Six motor-driven selector valves, 0.85 kg each, stand in a row on this shelf in a fume hood, above bottles and tubes that make it awkward to reach underneath. Taking x from the left support and y from the supports' front face, the two supports have M4 threads at x = 0 and 635, y = 28 and 42; the valve axes lie at x = 165, 256, 359, 461, 569 and 681, y = 47, and each valve is held by two M5 screws from above, offset from its axis by (-23.57, -23.57) and (+23.57, +23.57). Network cables need a face for adhesive clips along the rear, the hood's wall is at y = 147, the metal must be earthed, and ten shelves are made a year.

Six valves weigh 50 N over a span of 635 mm. A flat 3 mm aluminium plate 100 mm wide would sag about 11 mm under that. With a rear lip 20 mm high its second moment rises from 225 to about 5,800 mm⁴, and the sag at the valves falls to about 0.9 mm: 0.5 mm from bending, since an angle with unequal legs also bends sideways, and 0.4 mm from twist, since the valves stand 50 mm in front of the lip. They lean forward by 0.4°, which does no harm. So I saw the shelf from 100 x 20 x 3 angle and drill it; ten a year justify nothing more. The same lip gives the cable clips their face.

The length is 755 mm, from 15 mm outside the left support's screws to 59 mm beyond the last valve's axis. Since a loose nut would be awkward to hold underneath, the twelve valve holes are 6.4 mm and take self-clinching M5 nuts, pressed in from below on the bench. Each valve then goes on or off with a key from above. The four support holes are 4.5 mm, and one more of that size near the left end takes the earth stud.

CAD program (build123d, mm):

```python
"""Valve shelf. The left support is at x = -700; the part's y counts from the supports' front face and its z from the underside. SHELF_FRONT and UNIT_Y count from the hood's wall."""

from build123d import *

CUT = Mode.SUBTRACT
CLEAR = {3: 3.4, 4: 4.5, 5: 5.5, 6: 6.6}
CLINCH_SHANK = 6.4
POST_X = (-700, -65, 535)
SHELF_FRONT, SHELF_W, SHELF_T = -147, 100, 3
LOWER_SHELF_X, LOWER_SHELF_H = (-715, 40), 20
BLOCK_SCREWS = (28, 42)
EARTH_AT = (-670, 80)
UNIT_Y = -100  # the motors' axes
VALVE_X = (-535, -444, -341, -239, -131, -19)
N23_HOLES = 47.14


def both(size):
    return (-size / 2, size / 2)


VALVE_FEET = [(x, x) for x in both(N23_HOLES)]


def shelf_holes(posts, units, feet, foot_hole):
    """x, y and diameter of each hole; y counts from the shelf's front. The valves are screwed into clinch nuts."""
    return [(*EARTH_AT, CLEAR[4])] + [(x, y, CLEAR[4]) for x in posts for y in BLOCK_SCREWS] + [(x + dx, UNIT_Y - SHELF_FRONT + dy, foot_hole) for x in units for dx, dy in feet]


LOWER_HOLES = shelf_holes(POST_X[:2], VALVE_X, VALVE_FEET, CLINCH_SHANK)
ends = LOWER_SHELF_X
height = LOWER_SHELF_H
front_wall = 0
holes = LOWER_HOLES

with BuildPart() as shelf:
    with BuildSketch(Plane.YZ.offset(ends[0])):
        Rectangle(SHELF_W, height, align=Align.MIN)
        with Locations((front_wall, SHELF_T)):
            Rectangle(SHELF_W - SHELF_T - front_wall, height, align=Align.MIN, mode=CUT)
    extrude(amount=ends[1] - ends[0])
    for x, y, d in holes:
        with Locations((x, y, SHELF_T)):
            Hole(d / 2, SHELF_T)

result = shelf.part
```
